Design the carrier for a freezer's air filter: a foam mat, 316 × 316 × 10, glued to its rear face. Staff lift it out from above, wash it with water and push it back.

Datum: centre plane, the panel behind the filter (y forward), and the floor the filter stands on.

Two channels guide the edges. Their webs are at x ±160.5, their lips lie 12 from the panel and reach in to x ±149.5, and they run from z 10 to 310. The panel's air opening spans x ±140, z 30 to 300; the fan draws the mat toward it.

A cover in front has its top at z 334, with a rim that ends 74 ahead of the panel. The handle must stay below that top, because the door swings over it. The pull is about 4 N. We need 1,500 a year.

Washing decides the material: galvanised sheet, 1 mm thick, needs no paint. It is laser-cut and folded once.

The plate is 320 × 320 mm, which leaves 0.5 mm to each channel web. With the mat it is 11 mm thick in a 12 mm channel. The lower corners are cut off by 8 mm, so that it finds the channels when pushed down from above.

Four windows of 136 × 136 mm face the air opening. The fan pulls the mat off the plate, so an 8 mm cross between the windows gives it a glue line in the middle and halves its free span. The cross costs 280² - 4 × 136² = 4,400 mm², about 6% of the area.

At the top a lip 140 mm wide turns forward by 22 mm, wide enough for four gloved fingers. It lies at z 330, 4 mm under the cover's top, and leaves 41 mm to the cover's rim for the hand.

The model, in build123d:

```python
"""Filter frame; the origin is the brief's datum, but y points to the rear, so forward is -y."""

from build123d import *

UP = (0, 0, 1)
CUT = Mode.SUBTRACT
SKIN = 1
CASTOR_H = 100
PAN_T = 4
FLOOR = CASTOR_H + PAN_T
COVER_TOP = 438
FILTER_W = 320
FILTER_H = 320
FILTER_T = 10
FILTER_GRIP = 140
FILTER_LEAD = 8
AIR_W = 280


def block(xs, ys, zs, mode=Mode.ADD):
    with Locations((sum(xs) / 2, sum(ys) / 2, sum(zs) / 2)):
        Box(*(abs(b - a) for a, b in (xs, ys, zs)), mode=mode)


def about(middle, size):
    return middle - size / 2, middle + size / 2


def folded(plane, corners, t, span, radius=None):
    """Sheet that lies left of a line of corners, bent at a radius of one thickness."""
    r, points, sign = radius or t, [Vector(p) for p in corners], sum(plane.z_dir)
    left = [Vector(UP).cross(b - a).normalized() for a, b in zip(points, points[1:])]
    with BuildSketch(plane.offset(sign * span[0])) as section:
        with BuildLine():
            for depth in (0, t):
                arc = [points[0] + left[0] * depth]
                for p, a, b in zip(points[1:], left, left[1:]):
                    start, bend = arc[-1], r + t if a.cross(b).Z > 0 else -r
                    centre = p + (a + b) * (bend / (1 + a.dot(b)))
                    arc = [centre - n * (bend - depth) for n in (a, (a + b).normalized(), b)]
                    Line(start, arc[0])
                    ThreePointArc(*arc)
                Line(arc[-1], points[-1] + left[-1] * depth)
            for k in (0, -1):
                Line(points[k], points[k] + left[k] * t)
        make_face()
    extrude(section.sketch, span[1] - span[0], dir=plane.z_dir * sign)


with BuildPart() as frame:
    y, top = -FILTER_T - 0.5, COVER_TOP - FLOOR - 4
    folded(Plane.YZ, [(y, FILTER_H), (y, top), (y - 22, top)], SKIN, about(0, FILTER_GRIP))
    block(about(0, FILTER_W), (y - SKIN, y), (0, FILTER_H))
    chamfer(frame.edges().filter_by(Axis.Y).group_by(Axis.Z)[0], FILTER_LEAD)
    with BuildSketch(Plane.XZ):
        with Locations((0, FILTER_H / 2)):
            with GridLocations(AIR_W / 2 + 4, AIR_W / 2 + 4, 2, 2):
                RectangleRounded(AIR_W / 2 - 4, AIR_W / 2 - 4, 5)
    extrude(amount=2 * FILTER_T, mode=CUT)

result = frame.part
```
